Two V-belts drive the rotor of a small screw compressor. We need the driven pulley.

Distances run inward from the end of the rotor's shaft.

- Belts: SPZ section, centred at 8 and 20.
- Driving pulley: datum diameter 132, 2,900 rpm, up to 14.5 N m. The rotor must turn at about 4,250 rpm.
- Shaft: diameter 19, with a bought taper bush 1210. The bush is 47.6 at its big end, which lies at 0, tapers by 8° included and is 25.4 long. Two 3/8 BSW screws, opposite each other on a 44.4 circle, draw it in. A third on that circle, 125° clockwise from one of them as seen from the shaft's end, pushes it out.
- Room: a circlip stands at 36.9. The pulley must come off outward through a 112 hole.
- Surroundings: warm cabinet air with belt dust.
- Quantity: 1,500 a year.

The speed sets the size: 132 × 2,900 / 4,250 gives a datum diameter of 90. The rim is then 94, which passes the 112 hole.

The pulley is a plain cylinder, so it is turned from continuous-cast iron bar and needs no pattern. Taper and grooves are cut in one chucking, so the belts run true to the shaft. It is balanced afterwards.

- **Width.** At 28, a lip of 3 mm stands outside each groove, and 9 mm stays free before the circlip.
- **Bush screws.** Each screw lies half in the bush and half in the pulley. The pulley's two halves are threaded, so the screws push the bush into its taper. The third half hole is blind, 14 deep, and gives the removal screw a floor to push on. All three are made in the solid, before the taper opens them.
- **Iron left.** The grooves end at diameter 72 and the half holes reach 54.4 at most, which leaves 8.8 mm between them.

The part in build123d (millimetres):

```python
"""Rotor pulley."""

from collections import namedtuple
from math import cos, radians, sin, tan
from build123d import *

RIGHT, BACK, UP = Vector(1, 0, 0), Vector(0, 1, 0), Vector(0, 0, 1)
FRONT = Plane.XZ
ZERO, CUT = (0, 0, 0), Mode.SUBTRACT


def on(point, way, x=None):
    """A place at point, with its z along way and its x along x."""
    return Plane(point, x_dir=x or (BACK if abs(way.X) > 0.9 else RIGHT - way * way.X), z_dir=way).location


def polar(r, angle, x=0):
    return x + r * cos(radians(angle)), r * sin(radians(angle))


SMALL_PD = 90
PULLEY_W = 28
GROOVES = (8, 20)
GROOVE_ANGLE = 38
GROOVE_DEPTH = 11
Bush = namedtuple("Bush", "big circle bore key_w key_h key_l key_z in_shaft in_hub")
BUSH_1210 = Bush(47.6, 44.4, 19, 6, 6, 22, 14, 3.5, 2.8)
BUSH_TAPER = 4
GRUB_D = 9.525
GRUB_L = 16
JACK_D = 10


def turned(profile, places=(Location(),), mode=Mode.ADD):
    """A closed profile of (diameter, z) or (diameter, z, corner radius), revolved about the z of each place."""
    with BuildSketch(FRONT) as section:
        Polygon(*((d / 2, z) for d, z, *_ in profile), align=None)
        for d, z, r in (corner for corner in profile if len(corner) == 3):
            fillet(section.vertices().sort_by_distance((d / 2, z))[0], r)
    solid = revolve(section.sketch, Axis.Z, mode=Mode.PRIVATE)
    add([place * solid for place in places], mode=mode)


def stepped(start, *steps, places=(Location(),), mode=Mode.ADD):
    """A round bar or bore from z = start, through steps of (diameter, z where it ends)."""
    starts = [start, *(z for _, z in steps)]
    turned([(0, start), *(p for (d, z1), z0 in zip(steps, starts) for p in ((d, z0), (d, z1))), (0, starts[-1])], places, mode)


def rod(d, length, way, *points, mode=Mode.ADD):
    stepped(0, (d, length), places=[on(p, way) for p in points], mode=mode)


def bore(d, depth, way, *points):
    """Through holes, or holes with a flat floor."""
    rod(d, depth, way, *points, mode=CUT)


def drill(d, depth, way, *points):
    """Blind holes that end in the drill's point."""
    turned([(0, 0), (d, 0), (d, depth), (0, depth + 0.3 * d)], [on(p, way) for p in points], CUT)


def taper_d(bush, z):
    return bush.big - 2 * z * tan(radians(BUSH_TAPER))


def grub_holes(bush):
    return [(side * bush.circle / 2, 0, 0) for side in (-1, 1)]


def jacking_hole(bush):
    """Threaded in the bush and blind in the hub: a screw in it drives the two apart."""
    return (*polar(bush.circle / 2, 125), 0)


def wedge(datum_d, depth):
    """An SPZ section as (diameter, z): 8.5 wide on the datum, which lies 2 under the rim."""
    return [(datum_d + 2 * rise, side * (4.25 + rise * tan(radians(GROOVE_ANGLE / 2)))) for rise, side in ((2, -1), (2, 1), (2 - depth, 1), (2 - depth, -1))]


def pulley_blank(datum_d, bush, length=PULLEY_W):
    rod(datum_d + 4, PULLEY_W, UP, ZERO)
    turned(wedge(datum_d, GROOVE_DEPTH), [Pos(0, 0, z) for z in GROOVES], CUT)
    turned([(0, 0), (bush.big, 0), (taper_d(bush, length), length), (0, length)], mode=CUT)
    bore(GRUB_D, length, UP, *grub_holes(bush))  # 3/8 BSW, tapped before the taper is bored
    drill(JACK_D, GRUB_L - 2, UP, jacking_hole(bush))


with BuildPart() as pulley:
    pulley_blank(SMALL_PD, BUSH_1210)  # taper hub 1210

result = pulley.part
```
